A driverless parcel locker looks astern with a lidar and has a key knob that lifts its parking brakes. Both need a firm seat on the frame, since the plastic rear cover moves. Datum: x forward from the rear axle, z up from the ground, on the centre line.

- Frame: a 40 mm square steel tube lies across the vehicle, from x −385 to −345, with its underside at z 568. Its corners are rounded to 4 mm.
- Lidar: 86 wide, 108 high, 0.62 kg. Its back lies at x −403, its middle at z 360. Four M5 threads in the back on 64 × 84; the cable leaves the back's middle.
- Knob: M22 stem, 48 long, at z 480, seated on the same plane, with a nut behind.
- The cover's inner face is at x −405 and must not be touched.
- A 200 N push by hand on either unit.
- Outdoors, splashed. 20 a year.

The two units need one flat, stiff face that hangs 272 mm down from a single tube. I fold a channel from 3 mm S235: laser and press brake need no tool of their own, and the steel welds to the frame and is painted with it against rust. The web is 120 mm wide, so the lidar sits on the flat between the bends, and screws and nut go in from the open back. It ends at z 296, 10 mm below the lidar. The face at x −403 leaves 2 mm to the cover.

The web stands 15 mm behind the tube, so the flanges carry the weld. At 43 mm deep they reach 25 mm under the tube, of which 4 mm lie under its rounded corner and 21 mm meet the flat. A push of 200 N on the lidar, 208 mm lower, gives 42 Nm. Two strips of 3 × 21 have a section modulus of 441 mm³, so the stress is 94 MPa, well under 235.

Holes are 5.5 mm for the M5 screws and 22.3 mm for stem and cable.

The part in FreeCAD (millimetres):

```python
"""Rear carrier. Hangs from the last cross member, and carries the rear lidar and the brakes' hand release.
Drawn as seen from behind the vehicle: x points to its right, y up from the ground, and z astern from the web's outer face, which lies at the vehicle's x = -403."""

import math
import FreeCAD as App
import Part
from FreeCAD import Vector

DECK_Z = 608
SIDES = (-1, 1)  # both ways from a middle
CLEAR = {3: 3.4, 4: 4.5, 5: 5.5, 6: 6.6, 8: 9, 10: 11, 12: 13}  # ISO 273 clearance holes


def grid(width, height, x=0, y=0):
    return [(x + i * width / 2, y + j * height / 2) for i in SIDES for j in SIDES]


def holes(shape, points, diameter, z0, z1):
    return shape.cut([Part.makeCylinder(diameter / 2, z1 - z0, Vector(x, y, z0)) for x, y in points])


STOP_HOLE = 22.3
REAR_LIDAR_Z = 360
REAR_LIDAR_SCREWS = (64, 84)
RELEASE_Z = 480
TUBE = 40
CARRIER_SECTION = (120, 43, 3)
CARRIER_FOOT = 296


def channel(section, low, high):
    """Its web's outer face lies on z = 0, with y up; the flanges stand behind it."""
    width, depth, t = section
    half = width / 2 - 2 * t

    def line(x0, z0, x1, z1):
        return Part.LineSegment(Vector(x0, low, z0), Vector(x1, low, z1)).toShape()

    def bend(side, r):
        """A quarter circle from the flange to the web."""
        d = r * math.sqrt(0.5)
        return Part.Arc(
            Vector(side * (half + r), low, -2 * t),
            Vector(side * (half + d), low, -2 * t + d),
            Vector(side * half, low, -2 * t + r),
        ).toShape()

    outer, inner = half + 2 * t, half + t
    profile = Part.Wire([
        line(-outer, -depth, -outer, -2 * t),
        bend(-1, 2 * t),
        line(-half, 0, half, 0),
        bend(1, 2 * t),
        line(outer, -2 * t, outer, -depth),
        line(outer, -depth, inner, -depth),
        line(inner, -depth, inner, -2 * t),
        bend(1, t),
        line(half, -t, -half, -t),
        bend(-1, t),
        line(-inner, -2 * t, -inner, -depth),
        line(-inner, -depth, -outer, -depth),
    ])
    return Part.Face(profile).extrude(Vector(0, high - low, 0))


t = CARRIER_SECTION[2]
carrier = channel(CARRIER_SECTION, CARRIER_FOOT, DECK_Z - TUBE)
carrier = holes(carrier, grid(*REAR_LIDAR_SCREWS, 0, REAR_LIDAR_Z), CLEAR[5], -t, 0)
carrier = holes(carrier, [(0, REAR_LIDAR_Z), (0, RELEASE_Z)], STOP_HOLE, -t, 0)

result = carrier
Part.show(result)
```
